This part brings one motor's torque into a robot's wrist, from a universal joint to a large gear.

All positions run from the front face of the front bearing:
- Driven wheel: module 2, 50 teeth, its axis 72 mm away, teeth from 24 to 40 mm ahead. The ratio is 50 to 22.
- A second wheel, 104 mm across on the same axis as the first, turns from 4 to 20 ahead.
- Front bearing 6204, 0 to 14 behind; rear bearing 6004, 37 to 49 behind; both have 20 mm bores.
- A 20 mm shaft seal between them, and oil ahead of it.
- Joint: bore 20, from 51 to 85 behind, key 6 x 6 x 25.
- The housing's bore round the teeth is 54 mm.

It carries 27 Nm at worst, reversing, at up to 4,500 rpm. 300 a year.

Twenty-two teeth of module 2 make a gear 48 mm across, on a 20 mm shaft. Gear and shaft are one piece: a loose gear would need a key and a retainer at the overhung end. It is turned from 16MnCr5, hobbed, case-hardened for the teeth, and ground on its seats.

The teeth are 20 wide, 2 mm more than the wheel's on each side, so the mesh is full even if the parts sit a little off. They end 2 mm short of the second wheel. Past that wheel the shaft has a 26 mm neck, which leaves 7 mm to its rim and gives the front bearing's inner ring a shoulder.

At worst the teeth push with 27 / 0.022 = 1.23 kN, or 1.3 kN with the pressure angle. From there it is 39 mm to the middle of the front bearing, where the 20 mm seat is bent with 51 Nm, about 65 MPa. The bearing seats are a light press fit. The joint's end is slightly under 20, so that the joint slides on over its key.

The part in CadQuery (millimetres):

```python
"""Roll pinion. z runs backward, from the teeth to the joint; the front face of the front bearing is at z = 361."""

import math
import cadquery as cq

PLAY = 0.04
TIGHT = 0.02
KEY_W, KEY_H, KEY_LENGTH, KEY_SUNK = 6, 6, 25, 3.5
PINION_WALL = 361
HOUSING_BACK = 410
SPUR_MODULE, SPUR_TEETH, SPUR_W, BACKLASH = 2, 22, 16, 0.12
PINION_D = SPUR_MODULE * (SPUR_TEETH + 2)
TEETH_4 = (321, 321 + SPUR_W)
JOINT_BORE = 34
JOINT_Z = HOUSING_BACK + 2
CHAMFER = 0.5

START, GEAR_END, END = TEETH_4[0] - 2, TEETH_4[1] + 2, JOINT_Z + JOINT_BORE
GEAR_R, COLLAR_R = PINION_D / 2, 26 / 2
BEARING_R, JOINT_R = (20 + TIGHT / 2) / 2, (20 - PLAY / 2) / 2


def polar(r, angle):
    return r * math.cos(math.radians(angle)), r * math.sin(math.radians(angle))


def tooth_gap(module, teeth, backlash, z0, z1):
    """The gap between two involute teeth of 20 degrees, about +x, with the gear's axis at the origin."""
    pitch_r, pressure = module * teeth / 2, math.radians(20)
    base, root, top = pitch_r * math.cos(pressure), pitch_r - 1.25 * module, pitch_r + 1.15 * module

    def involute(r):
        return math.tan(math.acos(base / r)) - math.acos(base / r)

    def half(r):
        return math.degrees((math.pi * module / 2 + backlash) / (2 * pitch_r) + involute(r) - involute(pitch_r))

    radii = [base + (top - base) * k / 5 for k in range(6)]
    right, left = ([polar(r, way * half(r)) for r in radii] for way in (-1, 1))
    return (
        cq.Workplane("XY", origin=(0, 0, z0))
        .moveTo(*right[0])
        .spline(right[1:], includeCurrent=True)
        .lineTo(*left[-1])
        .spline(left[-2::-1], includeCurrent=True)
        .lineTo(*polar(root, half(base)))
        .lineTo(*polar(root, -half(base)))
        .close()
        .extrude(z1 - z0)
    )


pinion = (
    cq.Workplane("XZ")
    .polyline([
        (0, START),
        (GEAR_R - CHAMFER, START),
        (GEAR_R, START + CHAMFER),
        (GEAR_R, GEAR_END - CHAMFER),
        (GEAR_R - CHAMFER, GEAR_END),
        (COLLAR_R, GEAR_END),
        (COLLAR_R, PINION_WALL - CHAMFER),
        (COLLAR_R - CHAMFER, PINION_WALL),
        (BEARING_R, PINION_WALL),
        (BEARING_R, HOUSING_BACK - (BEARING_R - JOINT_R)),
        (JOINT_R, HOUSING_BACK),
        (JOINT_R, END - CHAMFER),
        (JOINT_R - CHAMFER, END),
        (0, END),
    ])
    .close()
    .revolve(360, (0, 0), (0, 1))
)

# The key lies on the +x side, along z.
key_floor = cq.Plane(origin=(20 / 2 - KEY_SUNK, 0, JOINT_Z + JOINT_BORE / 2), xDir=(0, 0, 1), normal=(1, 0, 0))
pinion = pinion.cut(cq.Workplane(key_floor).slot2D(KEY_LENGTH, KEY_W).extrude(KEY_H))

# Spur teeth, the first on +x.
gap = tooth_gap(SPUR_MODULE, SPUR_TEETH, BACKLASH, START, GEAR_END).val()
gaps = (
    cq.Workplane("XY")
    .polarArray(0, 180 / SPUR_TEETH, 360, SPUR_TEETH)
    .eachpoint(lambda place: gap.moved(place))
)
result = pinion.cut(gaps)
```
